Needed: the small gear that carries a servo's drive from its second wheel to its third, 100,000 a year. Take z = 0 at the top face of the second wheel's crown, on the pin's axis; mm.

- Second wheel: brass crown, bore Ø3, from z −2.25 to 0. The two must turn as one.
- Third wheel: 48 teeth, module 0.3, 20°, shift −0.4, axis 9 away, z 0.4 to 2.1. It is lowered into mesh from above.
- This gear and the second wheel run on a fixed, hardened Ø2 pin.
- Thrust faces on that pin: z −2.5 below and z 2.3 above. The gear must float between them, and the crown must not rub.
- Torque 0.126 N·m at stall; 960 rpm unloaded.
- Greased, dry.

A tooth force of 0.126 / 0.0018 = 70 N falls on very small teeth that also meet four times as often as the wheel's. The pinion is therefore 16MnCr5, hobbed, case hardened and ground.

The 9 mm centres and the 48-tooth wheel leave 12 teeth. At 20° so few would be undercut, and the +0.4 shift prevents it. The root is Ø3.09, so about 0.5 mm of wall remains round the pin.

The lower end is a knurled spigot, Ø3.08 over the crests, that bites into the brass. It lies just inside the tooth root, so the hob can run out over it. It is 2.35 mm long and stands 0.1 mm out of the crown as the thrust face.

With 2.2 mm of teeth the whole is 4.55 mm long, which leaves 0.25 mm of end play. The bore is Ø2.02. The upper tooth ends are bevelled 0.3 mm so that the third wheel slides on.

CAD program (CadQuery, mm):

```python
"""Second pinion. z = 0 is the lower end of the spigot, 2.35 below the brief's datum, the top face of the crown."""

from math import acos, cos, pi, radians, sin, tan
import cadquery as cq

LEAD_IN = 0.3
MOUTH = 0.2  # lead-in of the smallest bores; with the chamfer of what enters it comes to 0.3 or more
PRESSURE_ANGLE, SHIFT, BACKLASH = 20, 0.4, 0.02


class Gear:
    def __init__(self, module, teeth, shift, angle=PRESSURE_ANGLE, backlash=BACKLASH):
        self.module = module
        self.teeth = teeth
        self.shift = shift
        self.angle = angle
        self.backlash = backlash


FIRST_PINION = Gear(0.3, 12, SHIFT)
SECOND_PINION = FIRST_PINION


def tip_d(gear):
    return gear.module * (gear.teeth + 2 + 2 * gear.shift)


def root_d(gear):
    return tip_d(gear) - 4.5 * gear.module


PIN_BORE = 2.02  # runs on the pin of diameter 2; it is sized last, with the second wheel pressed on
KNURL_GRIP, THRUST, BREAK, PIN_BREAK = 0.08, 0.1, 0.1, 0.15
FINE_BORE = 3
SECOND_PINION_B = 2.2
HAT_CROWN = 2.25


def tooth_plan(gear, z=0):
    """Involute teeth, the first of them on +x."""
    pressure = radians(gear.angle)
    base, tip, root = gear.module * gear.teeth / 2 * cos(pressure), tip_d(gear) / 2, root_d(gear) / 2
    thick = gear.module * (pi / 2 + 2 * gear.shift * tan(pressure)) - gear.backlash

    def half_angle(r):
        roll = acos(min(base / r, 1))
        return thick / (gear.module * gear.teeth) + tan(pressure) - pressure - tan(roll) + roll

    def at(r, angle):
        return r * cos(angle), r * sin(angle)

    foot, step = max(base, root), 2 * pi / gear.teeth
    radii = [foot + (tip - foot) * k / 4 for k in range(5)]
    plan = cq.Workplane("XY", origin=(0, 0, z)).moveTo(*at(root, -half_angle(foot)))
    for i in range(gear.teeth):
        mid = i * step
        rising = [at(r, mid - half_angle(r)) for r in radii]
        falling = [at(r, mid + half_angle(r)) for r in reversed(radii)]
        if foot > root:
            plan = plan.lineTo(*rising[0])
        plan = (
            plan.spline(rising[1:], includeCurrent=True)
            .threePointArc(at(tip, mid), falling[0])
            .spline(falling[1:], includeCurrent=True)
        )
        if foot > root:
            plan = plan.lineTo(*at(root, mid + half_angle(foot)))
        plan = plan.threePointArc(at(root, mid + step / 2), at(root, mid + step - half_angle(foot)))
    return plan.close()


def turned_plan(points):
    """Half a section through the axis, from (diameter, z) corners."""
    return cq.Workplane("XZ").polyline([(d / 2, z) for d, z in points]).close()


def bevel_plan(gear, z):
    """What is turned off the teeth at their end z, so that they slide into mesh."""
    tip = tip_d(gear)
    return turned_plan([(tip - 2 * LEAD_IN, z), (tip + 2, z), (tip + 2, z - LEAD_IN - 1)])


gear = SECOND_PINION
width = SECOND_PINION_B
bore = FINE_BORE
seat = HAT_CROWN

length = seat + THRUST + width
pinion = (
    cq.Workplane("XY")
    .circle((bore + KNURL_GRIP) / 2)
    .extrude(seat + THRUST)
    .faces("<Z")
    .edges()
    .chamfer(BREAK)
    .union(tooth_plan(gear, seat + THRUST).extrude(width))
    .cut(bevel_plan(gear, length).revolve(360, (0, 0, 0), (0, 1, 0)))
    .cut(cq.Workplane("XY").circle(PIN_BORE / 2).extrude(length))
)
pinion = pinion.faces("<Z").edges(cq.selectors.RadiusNthSelector(0)).chamfer(PIN_BREAK)
pinion = pinion.faces(">Z").edges(cq.selectors.RadiusNthSelector(0)).chamfer(MOUTH)

result = pinion
```
